A connecting rod drives a mower's reciprocating knife. I need the piece that joins the rod's wrist pin to the knife. The knife comes off for sharpening, and the rod should then stay as it is.

Datum is the wrist pin's centre: a 12 mm hardened dowel, 35 long, lying across the knife. The top of the knife's back, which is 6 mm thick, lies 30 mm below it. The back ends 40 mm towards the crank. Away from the crank, a guide pin's collar starts 80 mm out. The rod is 20 mm thick and runs beside your piece, with its face 8 mm from the piece's middle plane.

The force along the knife reaches 1.8 kN each way, in 17.5 full cycles a second. The rod slopes by 25 degrees, so it also lifts and presses with 0.8 kN. Dust, sap and water. 20 a year.

The head is a flat profile, so it is laser-cut from 12 mm C45, then drilled and reamed. At 12 mm it clears the rod by 2 mm. The bore is reamed to 11.98 mm, and the dowel presses in and stays.

The foot is 106 mm long and 14 high. Three M6 screws go down through it into the knife, 60 and 36 mm out on one side and 28 mm on the other. Undo them and the head stays on its rod. The boss round the pin widens to 38 mm at its root and leaves the screw heads free.

The force 30 mm above the knife tips the head with 54 N m. With the lift added, the farthest screw takes (54 + 0.8 x 37) x 97 / (97² + 73² + 9²) = 0.55 kN, reckoned from the foot's end at the crank. The rod's middle is also 18 mm beside the screws, so the lift tips the head sideways with 0.8 x 18 = 14.4 N m. The foot's edge is only 6 mm from the screws, which adds 14.4 / 6 / 3 = 0.8 kN to each. The most loaded screw sees about 1.4 kN, against a preload of some 13 kN. Friction under three such screws holds 3 x 13 x 0.15 = 5.9 kN, so the 1.8 kN can't shift the joint. It also twists the foot with 1.8 x 18 = 32 N m; with that, the worst screw has 0.7 kN to hold by friction, and can hold 13 x 0.15 = 1.95 kN.

The model, in CadQuery:

```python
"""Upper knife head, drawn lying flat: x points to the crank and y up from the wrist pin's axis, and z = 0 is one face."""

import cadquery as cq

CLEAR = {3: 3.4, 4: 4.5, 6: 6.6, 8: 9, 10: 11, 12: 13.5, 16: 17.5}
UPPER_HEAD_H = 30
KNIFE_HEAD_T = 12
KNIFE_HEAD_FOOT = 14
WRIST_BORE = 11.98
UPPER_HEAD_SCREWS = (-60, -36, 28)

high = UPPER_HEAD_H
screws_at = UPPER_HEAD_SCREWS

foot, start, end = KNIFE_HEAD_FOOT - high, screws_at[0] - 9, screws_at[-1] + 9
# corners that are rounded: x, y, radius
rounded = [(end, foot, 3), (16, foot, 3), (13, 13, 11), (-13, 13, 11), (-22, foot, 6), (start, foot, 3)]

# from the wrist pin; it stays on its rod when the knife is unscrewed for sharpening
head = (
    cq.Workplane("XY")
    .polyline([(start, -high), (end, -high)] + [(x, y) for x, y, r in rounded])
    .close()
    .extrude(KNIFE_HEAD_T)
)
for x, y, r in rounded:
    head = head.edges(cq.selectors.NearestToPointSelector((x, y, KNIFE_HEAD_T / 2))).fillet(r)

head = head.faces(">Z").workplane(origin=(0, 0, 0)).hole(WRIST_BORE)
head = (
    head.copyWorkplane(cq.Workplane("XZ", origin=(0, -high, KNIFE_HEAD_T / 2)))
    .pushPoints([(u, 0) for u in screws_at])
    .hole(CLEAR[6])
)

result = head
```
